A carton gripper holds by vacuum. Its cup tray has open channels on top, and this part closes them. The datum is the tray's middle.

- The tray is 345 × 292 mm. Its channels are 26 mm wide and run along X, 48 mm apart; the outermost lie at Y ±120. A rubber gasket covers the tray.
- The tray has M4 threads at X ±164, Y 0 and ±96, and at X ±72, Y ±139.
- The gripper's body, 272 × 208 mm, stands on top. M6 bolts rise from below into it at X ±72, Y ±96, and at X ±120, Y 0.
- Two tubes bring vacuum, up to 0.8 bar below atmosphere, through G1/8 fittings with 6 mm of thread and 14 mm hexagons.
- The gripper hangs at the end of a long arm, so weight matters.
- We build 300 grippers a year.

Vacuum pulls this lid onto its gasket, so it needs little stiffness of its own. Over a 26 mm channel, 0.08 N/mm² loads a 6 mm plate with only about 1 MPa. The fittings set the thickness: 6 mm takes their whole thread, between six and seven turns.

The lid is a flat plate of 6061-T6 with the tray's outline and corners of 4 mm. It is laser-cut, countersunk and tapped, and stays bare.

Ten countersunk M4 screws run round the edge, outside the body, and press the gasket. The six M6 bolts pass through 6.6 mm holes and clamp tray, lid and body together.

Both vacuum ports lie over the outermost channel, at X −146 and −128, Y −120. There the fittings stand about 8 mm clear of the body's side, and 18 mm between them leaves room for their hexagons.

The model, in FreeCAD:

```python
"""Tray lid."""

import FreeCAD as App
import Part
from FreeCAD import Vector

TRAY_L = 345
TRAY_W = 292
LID_T = 6
G18 = 9.73
TIE_BOLTS = [(x, y) for x in (-72, 72) for y in (-96, 96)] + [(-120, 0), (120, 0)]
LID_SCREWS = [(x, y) for x in (-164, 164) for y in (-96, 0, 96)] + [(x, y) for x in (-72, 72) for y in (-139, 139)]
VACUUM_PORTS = [(-146, -120), (-128, -120)]
THREAD = {3: (0.5, 2.5, 3.4, 6.5, 5.5, 2.5), 4: (0.7, 3.3, 4.5, 8, 7, 3), 5: (0.8, 4.2, 5.5, 10, 8.5, 4), 6: (1, 5, 6.6, 11, 10, 5), 8: (1.25, 6.8, 9, 15, 13, 6), 10: (1.5, 8.5, 11, 18, 16, 8), 12: (1.75, 10.2, 13.5, 20, 18, 10)}


def bore(shape, points, z, d, depth):
    """A flat-bottomed hole under each place."""
    return shape.cut([Part.makeCylinder(d / 2, depth, Vector(x, y, z - depth)) for x, y in points])


def clear(shape, points, z, d, depth):
    """A clearance hole for a screw."""
    return bore(shape, points, z, THREAD[d][2], depth)


def countersunk(shape, points, z, d, depth):
    shape = clear(shape, points, z, d, depth)
    sink = 0.62 * d
    return shape.cut([Part.makeCone(d / 2, 1.12 * d, sink, Vector(x, y, z - sink)) for x, y in points])


def tray_sheet(thickness):
    sheet = Part.makeBox(TRAY_L, TRAY_W, thickness, Vector(-TRAY_L / 2, -TRAY_W / 2, 0))
    corners = [e for e in sheet.Edges if abs(e.BoundBox.ZLength - thickness) < 0.01]
    sheet = sheet.makeFillet(4, corners)
    return clear(sheet, TIE_BOLTS, thickness, 6, thickness)


lid = tray_sheet(LID_T)
lid = countersunk(lid, LID_SCREWS, LID_T, 4, LID_T)
lid = bore(lid, VACUUM_PORTS, LID_T, G18, LID_T)

result = lid
Part.show(result)
```
